This part joins the four rotor arms of a 120 g toy quadcopter and carries its board and battery. Datum: craft centre, on the plane where the foam hull rests; x points to the rear and z up; r is measured along the diagonals.

- Arms: 3 mm square tubes on the diagonals, centreline 2.7 below datum, inner ends at r = 23.9. A cradle 5.3 wide, the arm's root, sits on each from r = 30.5 to 37, with seat faces 4.2 below datum.
- Cradle screws, 1.4 mm: four end here at (±26.7, ±20.4); four pass through at (±20.4, ±26.7) into the plates that clamp the hull.
- Hull: its floor, 3 thick, lies on the arms' sockets. It has an opening 44.8 square with corners cut at r = 29, and slots 2 wide that run on to r = 35.3.
- Board: 4 mm holes at (±15, 0) and (0, ±13), grommets of 2.8 bore, underside 0.6 below datum.
- Battery holder: top 5.5 below datum, screws at (-9.5, 15.6) and (9.5, -15.6), in towers with recesses 3.3 wide and 0.8 deep. The cell, 25 wide, slides in from the rear, with this part as its roof.
- Battery catch: back at (21.5, 15), top 6.7 below datum; stop it after about 2.9 mm.
- Battery leads: two, 1.3 mm, leaving rearward at y = 4.5 and 7.9.
- Landing: 3.75 N upward on each arm at r = 130; 14 N in a fall.
- 50,000 a year.

Each arm is a lever. With supports at r = 24 and 37, a landing presses its tip down with 3.75 x 93 / 13 = 27 N and its top up with about 31 N. So the tip gets two ledges and the top a 1.2 mm roof, and no screw carries the load.

The four bending moments must cross the middle without blocking board or battery. A square ring beam does this, 42 inside and 10.5 high. It is 1.1 thick at its foot and 1.7 at the corners. A gusset on each socket's roof leads the bending into the beam's upper half.

Glass-filled nylon gives the stiffness, and one injection moulding includes every seat. It parts at the flat underside. The board's posts end in spigots 2.4 high, so the screw heads seat on plastic and squeeze each grommet flange by a set 0.2. One socket wall runs down as the catch's stop, and a comb on the rear beam grips the leads in 1.25 slots.

CAD program (build123d, mm):

```python
"""Centre frame."""

import math
from build123d import *

ROTOR_XY = 83                         # rotor shafts, from both centre planes
ROTOR_R = ROTOR_XY * math.sqrt(2)
DRAFT = 0.6
LEAD_IN = 0.3
ARM = 3
ARM_LENGTH = 67.5
FRAME_ROOF = 1.2                      # over the arms
ROTORS = [("front left", -1, -1, -1, 139), ("rear left", 1, -1, 1, 42),
          ("rear right", 1, 1, -1, -39), ("front right", -1, 1, 1, 50)]
SEAT_LEAD_IN = 0.2
ARM_END = 26
ARM_START = ROTOR_R - ARM_END - ARM_LENGTH         # radius at which the arms begin
ROOT_START = 30.5
ROOT_END = 37
ROOT_WIDTH = 5.3
ROOT_SCREW_R, ROOT_SCREW_SIDE = 33.3, 4.4
FRAME_WALL, FRAME_DEPTH, BOSS_D = 0.8, 5.5, 3.2
BEAM_SPAN, BEAM, BEAM_HEIGHT, BEAM_CORNER = 42, 1.1, 5, 1.7
GUSSET_END = 35
CHANNEL_WALL, CHANNEL_PLAY = 1.1, 0.06
CHANNEL_WIDTH = ARM + 2 * (CHANNEL_PLAY + CHANNEL_WALL)
ROOF_START, WIRE_SLIT = 27, 1.2                    # inside this radius the arm lies on two ledges, with a slit between them
BAY_ROOF, BAY_MOUTH = 6.5, 1.4                     # width of the flat roof over the cell, and its lead-in
RIB, BRACKET, RIB_HEIGHT = 0.9, 2, 2.6
POST_D, POST_TOP, POST_CORE, HOLDER_BOSS = 4.4, -1.4, 2.4, 3.2
STOP_LENGTH, STOP_DEPTH = 2.4, 3.5                 # one socket's wall runs on down, as the stop of the battery's catch
LEAD_COMB, LEAD_SLOT = (7, 2), 1.25
BAY_WIDTH = 25.8
HOLDER_SCREWS = [(-9.5, 15.6), (9.5, -15.6)]
TOWER_PILOT = 0.8
BOARD = (36, 32, 0.8)
GROMMET_BORE = 2.8
GROMMET_FLANGE = 1
GROMMET_SQUEEZE = 0.2
BOARD_SPIGOT = BOARD[2] + 2 * (GROMMET_FLANGE - GROMMET_SQUEEZE)       # the screw's head seats on it, and so sets the squeeze
BOARD_SCREWS = [(15, 0), (0, 13), (-15, 0), (0, -13)]
LEAD_PADS = [(15.2, 7.9), (15.2, 4.5)]
POWER_AT = (30, 6.2, 42)                           # the battery leads' connector; only its y is used, as the comb's middle
FRAME_SCREW, HULL_SCREW = (1.4, 5, 2.7, 1.15), (1.4, 10, 2.7, 1.15)
PILOTS = {1.4: 1.15, 1.2: 1}
SCREW_PLAY = 0.2
UP = (Align.CENTER, Align.CENTER, Align.MIN)
DOWN = (Align.CENTER, Align.CENTER, Align.MAX)
RING_CENTRES = [(sx * ROTOR_XY, sy * ROTOR_XY) for _, sx, sy, _, _ in ROTORS]
ARM_ANGLES = [math.degrees(math.atan2(y, x)) for x, y in RING_CENTRES]
ROOT_HOLES = [(ROOT_SCREW_R, side * ROOT_SCREW_SIDE) for side in (1, -1)]
SOCKET_SCREWS = [tuple((Rot(0, 0, a) * Pos(x, y)).position)[:2] for a in ARM_ANGLES for x, y in ROOT_HOLES]
ROOT_SCREWS = [(x, y) for x, y in SOCKET_SCREWS if abs(x) > abs(y)]      # into the frame
HULL_SCREWS = [(x, y) for x, y in SOCKET_SCREWS if abs(x) < abs(y)]      # through root and frame into the clamp plates


def lean(height, angle=DRAFT):
    """How far a drafted wall moves in over its height."""
    return height * math.tan(math.radians(angle))


def profile(points, rounds=(), plane=Plane.XZ):
    """A closed outline on an upright plane; rounds lists (corner, radius)."""
    with BuildSketch(plane) as outline:
        with BuildLine():
            Polyline(*points, close=True)
        make_face()
        for corner, radius in rounds:
            fillet(outline.vertices().sort_by_distance((*corner, 0))[0], radius)
    return outline.sketch


def beam_outline(grow=0, corner=0):
    """The inside of the frame's ring beam, a square with cut corners; grown on its sides and at its corners."""
    half = BEAM_SPAN / 2 + grow
    with BuildSketch() as ring:
        Rectangle(2 * half, 2 * half)
        chamfer(ring.vertices(), 2 * half - (ROOF_START + corner) * math.sqrt(2))
    return ring.sketch


def socket_outline():
    """Plan of an arm's socket from the roof's start outward, along +x."""
    with BuildSketch() as plan:
        with Locations((ROOF_START, 0)):
            Rectangle(ROOT_START - ROOF_START, CHANNEL_WIDTH, align=(Align.MIN, Align.CENTER))
        neck, boss, mouth = CHANNEL_WIDTH / 2, ROOT_SCREW_SIDE + BOSS_D / 2 - 0.4, ROOT_WIDTH / 2 + CHANNEL_PLAY + FRAME_WALL
        edge = [(ROOF_START + BEAM_CORNER, neck), (ROOT_SCREW_R - 1, boss), (ROOT_END - boss + mouth, boss), (ROOT_END, mouth)]
        Polygon(*[(x, -y) for x, y in edge], *edge[::-1], align=None)
        with Locations(*ROOT_HOLES):
            Circle(BOSS_D / 2)
    return plan.sketch


def socket_room():
    """The room under a socket's roof: the arm's channel, and the wider one for its root."""
    with BuildPart() as room:
        with BuildSketch(Plane.XY.offset(-FRAME_ROOF)):
            with Locations((ROOF_START, 0)):
                Rectangle(ROOT_END, ARM + 2 * CHANNEL_PLAY, align=(Align.MIN, Align.CENTER))
            with Locations((ROOT_START, 0)):
                Rectangle(ROOT_END, ROOT_WIDTH + 2 * CHANNEL_PLAY, align=(Align.MIN, Align.CENTER))
        extrude(amount=-FRAME_DEPTH, taper=-DRAFT)
        with Locations((ROOT_START, 0, -FRAME_ROOF - ARM)):
            Box(ROOT_END, ROOT_END, FRAME_DEPTH, align=(Align.MIN, Align.CENTER, Align.MAX))
    return room.part


def arm_socket():
    """Along +x. A landing presses the arm's top against the roof and its tip on the ledges, so that no screw feels it."""
    ledge, slot, tip = -FRAME_ROOF - ARM, ARM / 2 + CHANNEL_PLAY, ARM_START - LEAD_IN
    with BuildPart() as socket:
        extrude(socket_outline(), amount=-FRAME_DEPTH, taper=-DRAFT)
        side = [(tip, -FRAME_DEPTH), (ROOF_START, -FRAME_DEPTH), (ROOF_START, 0), (ROOF_START - 1, 0), (tip, ledge + ARM / 2)]
        extrude(profile(side), amount=CHANNEL_WIDTH / 2, both=True)
        seat = [(tip, ledge), (ROOF_START - 1, ledge), (ROOF_START, ledge - LEAD_IN), (ROOF_START, 0), (tip, 0)]
        extrude(profile(seat), amount=slot, both=True, mode=Mode.SUBTRACT)
        with Locations((tip, 0, 0)):
            Box(ROOF_START - tip, WIRE_SLIT, FRAME_DEPTH, align=(Align.MIN, Align.CENTER, Align.MAX), mode=Mode.SUBTRACT)
    return socket.part


def corner_gusset():
    """Along +x. It leads an arm's bending from the socket into the upper half of the ring beam."""
    start, wall = ROOF_START + BEAM_CORNER / 2, ROOF_START + BEAM_CORNER
    with BuildPart() as gusset:
        with BuildSketch(), Locations((ROOF_START, 0)):
            Rectangle(ROOT_END - ROOF_START, BEAM, align=(Align.MIN, Align.CENTER))
        extrude(amount=BEAM_HEIGHT, taper=DRAFT)
        extrude(profile([(start, 0), (GUSSET_END, 0), (wall, BEAM_HEIGHT), (start, BEAM_HEIGHT)]), amount=BEAM, both=True, mode=Mode.INTERSECT)
    return gusset.part


floor, rear = Plane.XY.offset(-FRAME_DEPTH), BEAM_SPAN / 2 + BEAM
with BuildPart() as frame:
    # The ring beam carries the arms' bending from corner to corner
    with BuildSketch(floor):
        add(beam_outline(BEAM, BEAM_CORNER))
        add(beam_outline(), mode=Mode.SUBTRACT)
    extrude(amount=FRAME_DEPTH + BEAM_HEIGHT, taper=DRAFT)
    with PolarLocations(0, 4, 45):
        add(arm_socket())
        add(socket_room(), mode=Mode.SUBTRACT)
        add(corner_gusset())
    # The bay's flat roof with its lead-in, and the ribs that carry posts and bosses
    with BuildSketch(floor):
        Rectangle(BEAM_SPAN + BEAM, BAY_ROOF)
    extrude(amount=FRAME_WALL)
    lip = [(rear - 0.5, -FRAME_DEPTH), (rear, -FRAME_DEPTH), (rear + BAY_MOUTH, 1 - FRAME_DEPTH), (rear + BAY_MOUTH, 1.6 - FRAME_DEPTH), (rear - 0.5, 2 - FRAME_DEPTH)]
    extrude(profile(lip), amount=BAY_WIDTH / 2, both=True)
    with BuildSketch(floor):
        Rectangle(BEAM_SPAN + BEAM, RIB)
        for x, y in [*HOLDER_SCREWS, *[(x, y) for x, y in BOARD_SCREWS if y]]:
            end = math.copysign((BEAM_SPAN + BEAM) / 2, y)
            with Locations((x, (y + end) / 2)):
                Rectangle(BRACKET, abs(end - y))
    extrude(amount=RIB_HEIGHT, taper=DRAFT)
    # Posts of the board, cored from below; their spigots pass through its grommets
    with Locations(*[(x, y, -FRAME_DEPTH) for x, y in BOARD_SCREWS]):
        Cone(POST_D / 2 + lean(FRAME_DEPTH + POST_TOP), POST_D / 2, FRAME_DEPTH + POST_TOP, align=UP)
        Cylinder(POST_D / 2 - FRAME_WALL, POST_CORE, align=UP, mode=Mode.SUBTRACT)
    with BuildSketch(Plane.XY.offset(POST_TOP)):
        with Locations(*BOARD_SCREWS):
            Circle(GROMMET_BORE / 2)
    extrude(amount=BOARD_SPIGOT)
    chamfer(frame.edges().filter_by(GeomType.CIRCLE).group_by(Axis.Z)[-1], SEAT_LEAD_IN)
    # Bosses of the battery holder, whose ends locate its towers, and the stop of its catch
    with Locations(*[(x, y, -FRAME_DEPTH) for x, y in HOLDER_SCREWS]):
        Cone(BOSS_D / 2, BOSS_D / 2 - lean(HOLDER_BOSS), HOLDER_BOSS, align=UP)
        Cone(BOSS_D / 2 - SEAT_LEAD_IN, BOSS_D / 2, TOWER_PILOT, align=DOWN)
    with BuildSketch(floor.rotated((0, 0, 45))):
        with Locations((ROOT_START - LEAD_IN, -CHANNEL_WIDTH / 2)):
            Rectangle(STOP_LENGTH, CHANNEL_WALL - 0.1, align=(Align.MAX, Align.MIN))
    extrude(amount=-STOP_DEPTH, taper=DRAFT)
    # A comb on the rear beam grips the battery lead
    with BuildSketch(Plane.XY.offset(BEAM_HEIGHT)):
        with Locations((rear - BEAM / 2, POWER_AT[1])):
            Rectangle(BEAM - 2 * lean(FRAME_DEPTH + BEAM_HEIGHT), LEAD_COMB[0])
        with Locations(*[(rear, y) for _, y in LEAD_PADS]):
            Rectangle(4 * BEAM, LEAD_SLOT, mode=Mode.SUBTRACT)
    extrude(amount=LEAD_COMB[1])
    with BuildSketch():
        with Locations(*BOARD_SCREWS, *HOLDER_SCREWS, *ROOT_SCREWS):
            Circle(PILOTS[FRAME_SCREW[0]] / 2)
        with Locations(*HULL_SCREWS):
            Circle((HULL_SCREW[0] + SCREW_PLAY) / 2)
    extrude(amount=2 * FRAME_DEPTH, both=True, mode=Mode.SUBTRACT)

result = frame.part
```
